On a warehouse robot, a rocker that carries a drive wheel swings on a 20 mm pin held at one end by an upright steel rib, 6 mm thick. The rib alone is too limp sideways, and this part stiffens it round the pin. From the pin's axis: the floor plate's top lies 40 mm below; a cross rib meets the far side of the rib 74 to 80 mm ahead; a window in the rib begins 50 mm behind. The flange of the rocker's bush, 32 mm across, runs 5.25 mm off the rib's face. The pin's other end sits in a bent cheek, whose foot, 10 mm thick, lies on the floor plate from 90 mm ahead of the pin to 40 mm behind it; the foot ends 5 mm off the rib's face and is welded to this part. The pin brings about 15 kN up and, when the wheels scrub, about 4 kN along its axis. The floor is dusty; 1,000 are needed a year.

Sideways bending of the rib is the problem, so the remedy is more thickness where the pin pushes. A flat plate of 5 mm S355 welded to the rib makes 11 mm. If the weld makes them work as one, that is (11/6)² = 3.4 times as strong in bending. The plate also leaves 0.25 mm of play to the bush's flange, which runs on its face.

It is 130 mm long and 65 mm high. It stands on the floor plate and reaches 90 mm ahead of the pin, past the cross rib, so the side force goes into that rib and not only into a free sheet. Behind, it ends 40 mm from the pin, clear of the window. Bearing pressure is low: 15 kN over 20 × 11 mm is 68 MPa.

Laser cutting gives the outline. The pin's hole is reamed through rib, plate and cheek together after welding.

CAD program (build123d, mm):

```python
"""Pivot doubler. Stiffens the upright rib round the rocker's pin, against side forces; drawn flat.

x runs to the rear and y is the height above the ground, with the pin's axis at (240, 75); z is the thickness.
"""

from build123d import *

BASE_Z = 31
BASE_T = 4
FLOOR_Z = BASE_Z + BASE_T
CASTER_HIGH = 100
BEAM_HIGH = 50
PIVOT_Y = 240
PIVOT_Z = CASTER_HIGH - BEAM_HIGH / 2
PIVOT_D = 20
DOUBLER_T = 5
CHEEK_Y = 215
CHEEK_WIDE = 130
CHEEK_TOP = PIVOT_Z + 25
CUT = Mode.SUBTRACT


def rounds(d, z0, z1, at=((0, 0),), mode=Mode.ADD, on=Plane.XY):
    """Round bosses from z0 to z1 above a plane."""
    with BuildSketch(on.offset(z0)) as sketch:
        with Locations(*at):
            Circle(d / 2)
    extrude(sketch.sketch, z1 - z0, mode=mode)


def holes(d, z0, z1, at=((0, 0),), on=Plane.XY):
    rounds(d, z0, z1, at, CUT, on)


def oblong(wide, long, r=0):
    with BuildSketch() as sketch:
        if wide == long == 2 * r:
            Circle(r)
        elif long == 2 * r:
            SlotOverall(wide, long)
        elif r > 0:
            RectangleRounded(wide, long, r)
        else:
            Rectangle(wide, long)
    return sketch.sketch


def blocks(wide, long, z0, z1, at=((0, 0),), r=0, mode=Mode.ADD, on=Plane.XY):
    """Blocks or windows with corners of radius r, from z0 to z1 above a plane."""
    with BuildSketch(on.offset(z0)) as sketch:
        with Locations(*at):
            add(oblong(wide, long, r))
    extrude(sketch.sketch, z1 - z0, mode=mode)


with BuildPart() as doubler:
    blocks(CHEEK_WIDE, CHEEK_TOP - FLOOR_Z, 0, DOUBLER_T, [(CHEEK_Y, (FLOOR_Z + CHEEK_TOP) / 2)])
    holes(PIVOT_D, 0, DOUBLER_T, [(PIVOT_Y, PIVOT_Z)])

result = doubler.part
```
